In a helicopter's welded steel frame, a toothed belt pulls down on a shaft hanger with 1.3 kN, and the hanger's cross tube must not sag, or the pulleys lose their alignment. Two props, one each side, carry that pull to the floor. Each stands on a 25 mm cross tube whose top is at z 687, x 181, and reaches the underside of the hanger's 25 mm tube at z 1085, x 89 (mm, x aft, z up). Between the centreline and the side frames' inner faces at 152 mm, the belt takes the first 84 mm, its tensioner roller reaches 101 mm on the left side, and M8 nuts that need a socket sit on the floor tube at 95 mm. Sixty are needed a year.

Each prop carries half the pull along a line 13° off upright: 650 N / cos 13° = 0.67 kN. I take 20 × 20 × 1 mm square tube in S355, which welds directly to the frame. Its 73 mm² see 9 MPa, and it shortens by under 0.02 mm. It would yield only at 26 kN, before it buckles, so stiffness and easy welding settle the section, not strength.

The tube is 408 mm long on its centreline. Both ends are sawn to the same 13° mitre, so they sit flat on the two parallel tubes and need no gussets or coping.

I set it 125 mm from the centreline. Its inner face is then at 115 mm, clear of the belt and its roller and with room for a socket on the nuts, and 17 mm remain on the outside for the torch.

CAD program (CadQuery, mm):

```python
"""Belt stay, lying along x about its middle; in the frame its +x end is up and its +y side faces forward."""

import math
import cadquery as cq

TUBE = 25
STRUT = 20
STRUT_WALL = 1
FLOOR_Z = 662
TOP_Z = 1110
SILL_Z = FLOOR_Z + TUBE
STRUT_HIGH = TOP_Z - TUBE - SILL_Z
HANGER_OFF = 46
BELT_STAY_RUN = 2 * HANGER_OFF


def box_tube(size, wall, length):
    inner = size - 2 * wall
    bore = cq.Workplane("XY").box(length, inner, inner).edges("|X").fillet(wall)
    return cq.Workplane("XY").box(length, size, size).edges("|X").fillet(2 * wall).cut(bore)


run = BELT_STAY_RUN
rise = STRUT_HIGH

length, mitre = math.hypot(run, rise), STRUT * run / rise
mitred = (
    cq.Workplane("XY")
    .polyline([(end * length / 2 + side * mitre, side * STRUT) for end, side in ((-1, -1), (1, -1), (1, 1), (-1, 1))])
    .close()
    .extrude(STRUT, both=True)
)

result = box_tube(STRUT, STRUT_WALL, 2 * length).intersect(mitred)
```
